In a hand-operated isolator, this rotor decides when spring-driven contacts may move. Heights are from the switch's front face. 2,000 a year.

- Bearings: a 7.7 mm spigot, 3 mm high; a 13.7 mm bore from 47.1 mm to a thrust face at 49.6 mm.
- Drive: a 6 mm square shaft from 25 mm outwards, cross-pinned (3 mm) at 45 mm. Up to 3 N m over 90 degrees.
- Stops: two pairs of opposite blocks 4 mm high, 16.6 mm out along lines at 135 degrees (off) and 45 degrees (on) from the lugs, their faces 4.5 mm beyond these lines. Angles count anticlockwise, seen from the front; the rotor turns on clockwise.
- Contact carrier: two opposite lugs, 12 to 15 mm from the axis, 15 degrees wide, 7.5 to 9.9 mm high when open. They drop 5.6 mm to close. The carrier's body starts at 15 mm.
- Turning on, hold the lugs open to 72 degrees, then free them. Turning off, hold them closed to 34 degrees, then free them. After that, force open any welded contact.
- A spring-loaded face cam must turn with the rotor and slide 6.8 mm from 13 mm outwards. It pushes the carrier inwards with up to 85 N.

Two ledges do the timing. Each spans 23 degrees of the rotor; with the 15 degree lugs this gives release at 72 degrees one way and 34 the other. An open lug rides on the ledge's top at 6.9 mm, a closed one under it at 4.7 mm, and each ledge carries at most half of the 85 N.

Rising ramps follow the off release and lift a lug that hasn't sprung open. Opposite ramps press it closed near on.

All this sits on a 23.4 mm drum and reaches 14.7 mm from the axis, 0.3 mm short of the carrier. Two wings meet the stop blocks. They also carry 11 mm posts, which drive the sliding cam and still engage it at full lift.

A 14 mm hub runs up to the outer bearing, with a tapered square socket for the shaft and a drilled hole for the pin.

I mould it in PA6-GF30 V0, which is stiff and insulates the shaft. Windows in the drum let the mould's core form the ledges' undersides without slides.

CAD program (CadQuery, mm):

```python
"""Latch wheel. Its ledges hold the carrier open up to SNAP_ON, and shut back to SNAP_OFF, so that springs make and break whatever the hand's speed.
Rigid ramps follow up both ways: they tear a welded contact open, or stop the handle 20 degrees short of off."""

import cadquery as cq

DRAFT = 1
WALL = 2
OVERRUN = 5.6
PIN = 3
NOSE_X = 15
LUG = 2.4
LUG_X = 12
LUG_Z = 7.5
LUG_ANGLE = 7.5
SPIGOT = 8
SHAFT = 6
SHAFT_Z = 25
SHAFT_PINS = (20, 80.5)
HUB = 14
HUB_TOP = 49.5
WHEEL = 2 * NOSE_X - 0.6
DRUM = 23.4
DRUM_TOP = 13
WHEEL_FOOT = 0.1
WINGS = (37, 9)
WING_ANGLE = 135
POST = (3, 8)
POST_X = 16.6
SNAP_ON, SNAP_OFF, LATCHED = 72, 34, (0.6, 5.2)  # angles at which the ledges let go; the carrier's travel on them and under them


def extruded(sketch, z0, z1, draft=DRAFT):
    """Extrudes the sketch from z0 to z1, narrowing by the draft."""
    prism = sketch.extrude(abs(z1 - z0), taper=draft)
    if z1 < z0:
        prism = prism.mirror("XY")
    return prism.translate((0, 0, z0))


def boss(d, z0, z1, draft=DRAFT):
    return extruded(cq.Workplane("XY").circle(d / 2), z0, z1, draft)


def rounded(w, h, r):
    return cq.Sketch().rect(w, h).vertices().fillet(r)


def tracks(inner, outer, root, tip, rows):
    """Two opposite cam tracks through rows of (angle, bottom, top), in a ring that is drafted from root to tip."""
    sections = [
        cq.Workplane("XZ")
        .center(outer / 2, (z0 + z1) / 2)
        .rect(outer / 2, z1 - z0)
        .rotate((0, 0, 0), (0, 0, 1), a)
        .val()
        for a, z0, z1 in rows
    ]
    track = (
        cq.Workplane(obj=cq.Solid.makeLoft(sections, True))
        .intersect(boss(outer, root, tip))
        .cut(boss(inner, tip, root))
    )
    return track.union(track.rotate((0, 0, 0), (0, 0, 1), 180))


def opposite(angle, radius):
    return cq.Workplane("XY").polarArray(radius, angle, 360, 2)


def along_wings():
    return cq.Workplane("XY").transformed(rotate=(0, 0, WING_ANGLE))


drilled = True

on, under = LUG_Z - LATCHED[0], LUG_Z + LUG - LATCHED[1]
first, last, foot = SNAP_OFF + LUG_ANGLE, SNAP_ON - LUG_ANGLE, WHEEL_FOOT
ramps = [
    tracks(DRUM - 2, WHEEL, foot, LUG_Z, [(first, under, on - 0.8), (first + 8, under, on), (last - 6, under, on), (last, under + 0.4, on)]),
    tracks(DRUM - 2, WHEEL, foot, LUG_Z, [(-12, foot, LUG_Z - 0.2), (1 - LUG_ANGLE, foot, LUG_Z - 0.2), (SNAP_OFF + 2 - LUG_ANGLE, foot, LUG_Z - OVERRUN - 0.2)]),
    tracks(DRUM - 2, WHEEL, DRUM_TOP, foot, [(SNAP_ON - 1 + LUG_ANGLE, LUG_Z + LUG + 0.5, DRUM_TOP), (89 + LUG_ANGLE, under, DRUM_TOP), (102, under, DRUM_TOP)]),
]

wheel = boss(DRUM, foot, DRUM_TOP).union(
    extruded(along_wings().placeSketch(rounded(*WINGS, 1.5)), foot, DRUM_TOP)
)

# The hollows of drum and wings, and the windows under the ledges and the closing ramps
ceiling = DRUM_TOP - WALL
wheel = (
    wheel.cut(boss(DRUM - 3, foot, ceiling))
    .cut(extruded(along_wings().rect(WINGS[0] - 2 * WALL, WINGS[1] - 2 * WALL), foot, ceiling))
    .cut(extruded(opposite((SNAP_OFF + SNAP_ON) / 2, LUG_X).rect(8, 8.6), foot, LUG_Z - 2.1))
    .cut(extruded(opposite(90, LUG_X).rect(8, 6.8), foot, ceiling))
)

for ramp in ramps:
    wheel = wheel.union(ramp)

posts = opposite(WING_ANGLE, POST_X).placeSketch(rounded(*POST, 0.5))
wheel = (
    wheel.union(extruded(posts, DRUM_TOP, DRUM_TOP + 11, draft=0.5))  # drive the cam
    .union(boss(HUB, DRUM_TOP, foot, draft=0.5))
    .union(boss(HUB, DRUM_TOP, HUB_TOP, draft=0.5))
    .cut(boss(SPIGOT, foot, SHAFT_Z - WALL, draft=0.5))
    .cut(extruded(cq.Workplane("XY").rect(SHAFT + 0.55, SHAFT + 0.55), HUB_TOP, SHAFT_Z, draft=0.5))
)
if drilled:
    wheel = wheel.cut(
        cq.Workplane("YZ").center(0, SHAFT_Z + SHAFT_PINS[0]).circle(PIN / 2).extrude(HUB, both=True)
    )

result = wheel
```
